So that a user's M8 inductive switch, with 1.5 mm range, can tell where a gripper jaw stands, the jaw carries a small target that can be shifted by 14 mm along it and locked, all from the jaw's outer end. The target rides in a channel in the jaw's underside, 14 mm wide, 10 high and 20 long, with 3.3 mm upper corners, open below and at the outer end; the channel's end wall has an M4 thread 6.2 mm above the underside and 2.5 to one side of the middle. The switch looks up from 0.75 mm below the jaw's underside, and nothing may hang below that underside; greasy and dusty, 1,200 a year.

An inductive switch wants plain steel and a wide, flat face. S235 gives the signal, and the part is milled on the end of a square bar, faced to length and blackened.

The face is 5 by 13.8 mm. It lies 0.2 mm above the jaw's underside, so the gap to the switch is 0.95 mm, inside the 1.5 mm range. A target shorter than the 8 mm barrel costs some of that range, so the switching is to be tested. The 9.7 mm height and 3.5 mm corner radii fit the channel with 0.1 mm at flanks and roof, which stops the cam from turning.

An M4 cap screw through a 4.2 mm hole draws the cam inward. An M3 thread, 3.5 mm to the other side, takes a set screw that pushes against the end wall. Tightened against each other, the two lock it at any place. The wall is 3.5 mm thick, seven turns of M3. Below the cap screw's head the foot is 2.2 mm thick, which clears the head by 0.3 and keeps the target at its full 5 mm.

CAD program (build123d, mm):

```python
"""Trip cam. x runs outward along the jaw; z = 0 is the cam's own underside, 0.2 above the jaw's."""

from math import radians, tan
from build123d import *

DRILL_POINT = 140
TRIP_W = 14
TRIP_H = 10
TRIP_Y = -2.5
TRIP_Z = 6.2
LOCK_Y = 3.5
CAM_L, CAM_WALL, CAM_FOOT, CAM_HOLE, CAM_CORNER = 5, 3.5, 2.2, 4.2, 3.5
CAM_ROOM, CAM_Z = 0.1, 0.2  # to the channel's flanks and roof; over the jaw's underside
CAM_W, CAM_H = TRIP_W - 2 * CAM_ROOM, TRIP_H - CAM_ROOM - CAM_Z
OUTWARD = (Align.MIN, Align.CENTER)


def along_jaw(x, y, z):
    """A place on the cam whose z looks outward along the jaw."""
    return Plane((x, y, z), x_dir=(0, 1, 0), z_dir=(1, 0, 0)).location


def turned(profile):
    """The body of revolution of a list of (radius, height)."""
    with BuildPart() as body:
        with BuildSketch(Plane.XZ):
            Polygon(*profile, align=None)
        revolve(axis=Axis.Z)
    return body.part


def point_length(d, point=DRILL_POINT):
    return d / 2 / tan(radians(point / 2))


def hole(d, depth, lead=0, core=None, core_depth=None, point=DRILL_POINT):
    """What a drill, and a tap or reamer after it, takes away below z = 0."""
    core, core_depth = core or d, core_depth or depth
    profile = [(0, 0), (d / 2 + lead, 0), (d / 2, -lead), (d / 2, -depth), (core / 2, -depth), (core / 2, -core_depth),
               (0, -core_depth - point_length(core, point))]
    return turned(list(dict.fromkeys(profile)))


with BuildPart() as cam:
    with BuildSketch(Plane.YZ):
        Rectangle(CAM_W, CAM_H, align=(Align.CENTER, Align.MIN))
        fillet(vertices().group_by(Axis.Y)[-1], CAM_CORNER)
    extrude(amount=CAM_L)
    with BuildSketch(Plane.XY.offset(CAM_FOOT)):  # room for the trip screw's head, over the target
        with Locations((CAM_WALL, 0)):
            Rectangle(CAM_L, TRIP_W, align=OUTWARD)
    extrude(amount=CAM_H, mode=Mode.SUBTRACT)
    for y, d in ((TRIP_Y, CAM_HOLE), (LOCK_Y, 3)):
        with Locations(along_jaw(CAM_WALL, y, TRIP_Z - CAM_Z)):
            add(hole(d, CAM_L), mode=Mode.SUBTRACT)

result = cam.part
```
